Finger and thumb turn a music box by this piece, which has to spin on the end of the crank so that nothing rubs the skin.

Zero is the outer face of a stop on the crank, two ears 3.8 mm across; distances run outward.

- **Crank wire:** 2.4 mm in diameter. Once the knob is on, the wire's end is spun over to a 3.1 mm flange, 7.2 to 7.6 mm out, which must hold the knob and stay out of the fingers' reach.
- **Case wall:** during assembly it is passed over the finished knob through a 6.2 mm hole.
- **Load:** up to 20 N sideways.

It is handled often, indoors, and is the part the user touches most, so it should feel solid and keep its looks. We need 100,000 a year.

A plain round piece with a stepped bore is quickest on an automatic lathe, turned, drilled and parted off in one set-up. Free-cutting brass suits that and feels solid at about 1.3 g; nickel plating keeps it bright.

The hole in the case wall limits the diameter. At 5.7 mm the knob passes with 0.25 mm all round. The length is 8.2 mm, enough for a fingertip grip.

The bore is 2.6 mm, 0.2 mm over the wire. At the outer end it opens to 4 mm for 1.5 mm of depth. The 3.1 mm flange turns inside that recess, too wide to pass the bore, and ends at least 0.6 mm below the knob's face, away from the skin. The bore is 6.7 mm long against 7.2 mm between stop and flange, so the knob has 0.5 mm of end play and cannot bind. At 20 N the bore carries only 20 / (2.4 x 6.7) = 1.2 MPa. The outer edges are broken by 0.2 mm.

CAD program (CadQuery, mm):

```python
"""Knob."""

import cadquery as cq

KNOB_L = 8.2
KNOB_D = 5.7
EDGE_BREAK = 0.2
KNOB_BORE, KNOB_RECESS, KNOB_RECESS_L = 2.6, 4, 1.5

result = (
    cq.Workplane("XY")
    .circle(KNOB_D / 2)
    .extrude(KNOB_L)
    .faces("<Z or >Z")
    .edges()
    .chamfer(EDGE_BREAK)
    .faces(">Z")
    .workplane(origin=(0, 0, KNOB_L))
    .cboreHole(KNOB_BORE, KNOB_RECESS, KNOB_RECESS_L)
)
```
